**Background:** A diffusion pump's jet stack needs a body that carries the upper jets and holds a sideways ejector nozzle.

**Requirements** (heights from the chimney's lower end, angles from the ejector)
- The steel chimney, 114.3 mm across with a 1.5 mm wall, stands on this part at 0.
- A steel tube, 88.9 mm across, comes up the middle and ends at +1 mm. Vapour inside it must pass on into the chimney; vapour outside it feeds the ejector.
- The aluminium ejector has a 25.05 mm spigot, 6 mm long. Its axis is radial, at −29.7 mm. Its shoulder sits 59 mm from the pump's axis, and it reaches 13 mm further out. Its throat is 380 mm².
- A steel skirt, 146.05 mm outside and 143.05 mm inside, carries the part at −66 mm. Its three 3.4 mm holes lie at −70 mm, at 0, 120 and 230°.
- 90 N from above, at about 230 °C.
- Everything passes a 151 mm opening.
- 300 a year.

Most faces here are registers for neighbours, so the part is turned from hollow 6061 bar in two chuckings, then reamed and tapped. Aluminium keeps the ejector's press fit, as both grow alike.

Inside steel tubes aluminium needs room to grow. At the skirt that is (23 − 12)×10⁻⁶ × 210 K × 71 mm = 0.16 mm, so the spigot has 0.3 mm of play all round. The chimney's spigot has 0.2 mm for 0.13 mm of growth.

The ejector chamber is 118 mm outside and 106 mm inside. Its 6 mm wall matches the nozzle's spigot. Round the central tube it leaves 8.5 mm, so vapour enters the 22 mm nozzle through π × 22 × 8.5 = 587 mm², more than the throat. The narrow outside also keeps the nozzle's mouth, at 72 mm radius, within the opening.

Below the nozzle the body widens to the skirt's 146 mm. The M3 holes go right through, so they trap no air.

The model, in build123d:

```python
"""Third stage. z = 0 is its top face, 6 mm above the chimney's lower end; THIRD_Z and SPOUT_Z are heights from the pump's inlet face."""

from build123d import *

TUBE_WALL = 1.5
THIRD_Z = -372
FRACTION_D = 88.9
CHIMNEY_D = 114.3
SKIRT_D = 146.05
CHIMNEY_SEAT = 6
FRACTION_SEAT = 5
SKIRT_SEAT = 72
SPIGOT = 8
NOZZLE_D = 25
THIRD_R = 59
SKIRT_SCREWS = (0, 120, 230)  # uneven, so that the skirt goes on one way only
SPIGOT_R = SKIRT_D / 2 - TUBE_WALL - 0.3  # room for the aluminium to grow
SPOUT_Z = -407.7
THIRD_OUT = [(CHIMNEY_D / 2 - TUBE_WALL - 0.2, 0), (CHIMNEY_D / 2 - TUBE_WALL - 0.2, -CHIMNEY_SEAT), (THIRD_R, -CHIMNEY_SEAT), (THIRD_R, -56), (SKIRT_D / 2, -66),
             (SKIRT_D / 2, -SKIRT_SEAT), (SPIGOT_R, -SKIRT_SEAT), (SPIGOT_R, 1 - SKIRT_SEAT - SPIGOT), (SPIGOT_R - 0.5, -SKIRT_SEAT - SPIGOT)]
THIRD_IN = [(42, 0), (42, -FRACTION_SEAT), (FRACTION_D / 2 + 0.15, -FRACTION_SEAT), (FRACTION_D / 2 + 0.15, -12), (53, -16), (53, -58), (68, -SKIRT_SEAT - SPIGOT)]


def turned(outside, inside=None):
    """A round piece between two sections that run the same way; solid without the second."""
    inside = inside or [(0, outside[0][1]), (0, outside[-1][1])]
    with BuildPart() as part:
        with BuildSketch(Plane.XZ):
            Polygon(*outside, *inside[::-1], align=None)
        revolve(axis=Axis.Z)
    return part.part


def radial(d, z, angles, y=0, start=0):
    """Drills that run outward from the axis."""
    return [Rot(0, 0, a) * Pos(start, y, z) * Rot(0, 90, 0) * Solid.make_cylinder(d / 2, 200) for a in angles]


with BuildPart() as part:
    add(turned(THIRD_OUT, THIRD_IN))
    add(radial(NOZZLE_D, SPOUT_Z - THIRD_Z, [0]), mode=Mode.SUBTRACT)
    add(radial(3, -SKIRT_SEAT - SPIGOT / 2, SKIRT_SCREWS, start=THIRD_R), mode=Mode.SUBTRACT)  # M3

result = part.part
```
